- Slide rail for the small linear axes of a crawling robot. Two kinds of axis need it, and one common part is wanted.
- Every hole it passes through or slides in is 0.85 mm wide.
- Foot axis, measured from the blind end of the rod: the last hole ends at 15.4 mm.
- Side axis, measured the same way: the last hole ends at 16.8 mm. The free span between the walls is 12.6 mm.
- Up to 3 mm may stand out beyond the last hole; the rod is pushed home from there by hand.
- Load: up to 0.93 N across the rod in mid-span.
- Wet air, no lubrication. Eighty a year.

One length can serve both axes if the spare simply stands out. At 18 mm the rod projects 1.2 mm on the side axis and 2.6 mm on the foot, which gives tweezers something to push on.

A diameter of 0.8 mm leaves 0.05 mm of clearance in the holes. It is also stiff enough: 0.93 N in the middle of a 12.6 mm span bends it by F L³ / (48 E I), about 0.01 mm, well inside that clearance.

The material is hard-drawn stainless 301 wire. It comes straight and smooth, so the drawn surface can slide on nylon as it is, and it doesn't rust. The wire is cut to length, and both ends get a 0.1 mm chamfer so that they enter the holes without shaving them.

The part in build123d (millimetres):

```python
"""Guide rod."""

from build123d import *

ON_BASE = (Align.CENTER, Align.CENTER, Align.MIN)
ROD_D, ROD_LENGTH, ROD_CHAMFER = 0.8, 18, 0.1

with BuildPart() as rod:
    Cylinder(ROD_D / 2, ROD_LENGTH, align=ON_BASE)
    chamfer(rod.edges().filter_by(GeomType.CIRCLE), ROD_CHAMFER)

result = rod.part
```
